Needed: 600 a year of the hard core that holds a hollow silicone finger to a gripper's body. One screw pulls it up from above, and air for the finger passes through it. The datum is the stop face, where a steel bush meets it; depths run down from there.

- Bush foot: 4.9 mm outside, 3.2 mm bore, centred.
- Screw: M3, reaching to depth 6.9, pulling with up to 1,200 N.
- Finger: round mouth 12 mm wide, with a silicone lip 4 mm high. The lip is to be squeezed by 0.8 mm against a flat ceiling 0.3 mm above the datum.
- The part is pressed in through that mouth, must not slip back out, and must not turn in the finger.
- Air: at least 4.5 mm² of passage, from a 10 mm round chamber above, outside the bush foot.
- Room: 16 mm across, down to depth 9.
- Damp air; wash water if a seal fails.

The bush foot meets the insert on about 8.7 mm², so 1,200 N gives 138 N/mm². That rules out plastic, and 304 also stands the damp. I turn and tap it from bar, then mill the flats and air holes.

The shoulder lies 2.9 mm below the stop face. With the 0.3 mm gap it leaves 3.2 mm for the 4 mm lip, whatever the screw's torque. A 15 mm flange reaches 1.4 mm under the lip all round, and a cone from 11 mm leads it into the mouth. The neck is 12.2 mm, a light stretch. Two flats, 13.4 mm apart, stop it from turning. They end 1.2 mm below the shoulder, so that a full circle backs the lip.

A plain 3.2 mm bore guides the screw into 6 mm of thread, of which it uses about 5. Three 1.5 mm holes give 5.3 mm² of passage. On a 3.2 mm radius they just clear the bush. One faces a flat and takes a pin of the pressing mandrel.

The model, in CadQuery:

```python
"""Head insert. z = 0 is at the fingertip and z points up; the stop face, from which the depths run down, is at z = 75.9."""

import cadquery as cq

FINGER_LENGTH = 77
STEP_Z = 73
MOUTH_D = 12
LIP_SQUEEZE = 0.8  # a fifth of the lip round the mouth, which keeps the air in
CEILING_Z = FINGER_LENGTH - LIP_SQUEEZE
INSERT_TOP = CEILING_Z - 0.3
INSERT_FOOT, INSERT_SHOULDER = 68, STEP_Z
INSERT_FLANGE_D, INSERT_FLATS, INSERT_FLATS_TOP = 15, 13.4, 71.8  # the shoulder stays round above the flats, and backs the lip all round
INSERT_NECK_D = MOUTH_D + 0.2
INSERT_NOSE_D, INSERT_LEAD = MOUTH_D - 1, 2.6  # the lead-in cone starts inside the mouth
INSERT_CHAMFER = 0.3
INSERT_GUIDE_D, INSERT_GUIDE_CHAMFER, INSERT_THREAD = 3.2, 0.2, 6  # a plain bore leads the screw to the thread
AIR_HOLES, AIR_HOLE_D, AIR_HOLE_R, AIR_HOLE_START = 3, 1.5, 3.2, -90
M3 = 3


def insert_flange():
    """The head insert's flange: a cone leads it into the finger's mouth, and two flats under the shoulder keep it from turning."""
    r = INSERT_FLANGE_D / 2
    flange = (
        cq.Workplane("XZ")
        .polyline([
            (0, INSERT_FOOT),
            (INSERT_NOSE_D / 2, INSERT_FOOT),
            (r, INSERT_FOOT + INSERT_LEAD),
            (r, INSERT_SHOULDER - INSERT_CHAMFER),
            (r - INSERT_CHAMFER, INSERT_SHOULDER),
            (0, INSERT_SHOULDER),
        ])
        .close()
        .revolve(360, (0, 0, 0), (0, 1, 0))
    )
    flats = (
        cq.Workplane("XY")
        .rarray(1, INSERT_FLATS + r, 1, 2)
        .rect(INSERT_FLANGE_D, r)
        .extrude(INSERT_FLATS_TOP)
    )
    return flange.cut(flats)


neck = (
    cq.Workplane("XY")
    .workplane(offset=INSERT_SHOULDER)
    .circle(INSERT_NECK_D / 2)
    .extrude(INSERT_TOP - INSERT_SHOULDER)
    .faces(">Z")
    .edges()
    .chamfer(INSERT_CHAMFER)
)

result = (
    neck.union(insert_flange())
    .faces(">Z")
    .workplane(origin=(0, 0, INSERT_TOP))
    .hole(M3)
    .faces(">Z")
    .workplane(origin=(0, 0, INSERT_TOP))
    .cskHole(INSERT_GUIDE_D, INSERT_GUIDE_D + 2 * INSERT_GUIDE_CHAMFER, 90, INSERT_TOP - INSERT_FOOT - INSERT_THREAD)
    .faces(">Z")
    .workplane(origin=(0, 0, INSERT_TOP))
    .polarArray(AIR_HOLE_R, AIR_HOLE_START, 360, AIR_HOLES)
    .hole(AIR_HOLE_D)
)
```
